- Sweeps the cut sheet off a router's table, and draws off the dust left behind it.
- Datum: the line through two lifting cylinders under the gantry beam, 900 apart. Each cylinder's plate is 112 long along that line and takes two M8 screws, 44 apart along it, from below.
- A plastic lip, 1336 wide, is fixed to the front face, 143 ahead of the line, with five M6 screws at 300 pitch, 22 below the cylinder plates. Its lower edge is 56 below them, or up to 71 as the lip is set down after the spoilboard is skimmed, and pushes with up to 0.55 kN.
- The beam reaches 100 behind the line. A 125 mm extraction hose must rise behind it, on a spigot 125 outside and 121 inside that is welded to this part.
- The gantry's sides leave 1460 across.
- 300 a year.

I need a stiff front edge, a hood over the dust and a roof for the hose in one light piece. A pan does all three: 3 mm S235, laser-cut, with four walls folded down 40. It is 400 deep and 1260 wide, the widest our brake folds; the lip covers the rest.

With the lip at its lowest, the push bends the front wall with 550 x 71 = 39 N m, which over some 1240 of width is about 21 MPa. The roof bears more, as it hands that moment to the two cylinder plates: 19.5 N m over the 112 of each is about 116 MPa, half the yield strength of S235.

The 121 hole for the hose lies 177 behind the cylinder line. A hose of about 135 outside then clears the beam by some 10, and that sets the depth of the pan. The corners are relieved so that the four folds don't collide. The cut edges are broken, as hands come near them when the lip is set.

CAD program (CadQuery, mm):

```python
"""Pusher. The origin is the middle of the roof's upper face; the front is toward -x, and the line through the cylinders lies at x = -57."""

import cadquery as cq


def pair(half, middle=0):
    return (middle - half, middle + half)


def row(count, pitch, middle=0):
    return tuple(middle + pitch * (k - (count - 1) / 2) for k in range(count))


CLEAR = {3: 3.4, 4: 4.5, 5: 5.5, 6: 6.6, 8: 9, 10: 11, 12: 13.5}
SKIN = 2  # wall of the hose's spigot
EDGE_BREAK = 0.3  # cut edges that a hand or a cable meets: large sheets and tubes are dressed at the bench, milled plates chamfered, small pieces tumbled
BEDDING = 3
BEAM_TUBE = (200, 250, 10)
DUCT_D = 125
DUCT_HOLE = DUCT_D - 2 * SKIN
BEAM_X = 1900
BEAM_FACE = BEAM_X + BEDDING  # the beam's front face
BEAM_MID_X = BEAM_FACE + BEAM_TUBE[0] / 2
PUSHER = dict(front=1860, length=400, w=1260, top=1000, h=40, t=3, duct=2180)  # as wide as the brake can fold
PUSHER_YS = pair(450)
GUIDED_PLATE_SCREWS = [(0, v) for v in pair(22)]
LIP_SCREWS = [(y, 978) for y in row(5, 300)]


def folded(span, run, height, t):
    """Bent sheet along y: a lid at z = 0 with a wall folded down at each end of the span."""
    base = cq.Workplane("XY", origin=(0, 0, -height))
    inside = (
        base.box(span - 2 * t, run, height - t, centered=(True, True, False))
        .edges(">Z and |Y")
        .fillet(t)
    )
    return (
        base.box(span, run, height, centered=(True, True, False))
        .edges(">Z and |Y")
        .fillet(2 * t)
        .cut(inside)
    )


def pan(length, width, height, t):
    """A lid at z = 0 with four walls folded down; the corners are relieved."""
    sides = folded(width, length - 6 * t, height, t).rotate((0, 0, 0), (0, 0, 1), 90)
    return folded(length, width - 6 * t, height, t).union(sides)


p = PUSHER
middle = p["front"] + p["length"] / 2
roof = cq.Workplane("XY")
front = cq.Workplane(
    cq.Plane(origin=(-p["length"] / 2, 0, 0), xDir=(0, -1, 0), normal=(-1, 0, 0))
)

pusher = (
    pan(p["length"], p["w"], p["h"], p["t"])
    .copyWorkplane(roof)
    .pushPoints([(p["duct"] - middle, 0)])
    .hole(DUCT_HOLE, p["t"])
)

# the arcs carry the chamfer along the whole end of each fold
pusher = (
    pusher.edges()
    .filter(
        lambda e: e.geomType() == "CIRCLE"
        or (e.Center().z < 0.01 - p["h"] and e.Length() > 2 * p["t"])
    )
    .chamfer(EDGE_BREAK)
)

# screw holes stay sharp
pusher = (
    pusher.copyWorkplane(roof)
    .pushPoints([(BEAM_MID_X - middle + u, y + v) for y in PUSHER_YS for u, v in GUIDED_PLATE_SCREWS])
    .hole(CLEAR[8], p["t"])
    .copyWorkplane(front)
    .pushPoints([(-y, z - p["top"]) for y, z in LIP_SCREWS])
    .hole(CLEAR[6], p["t"])
)

result = pusher
```
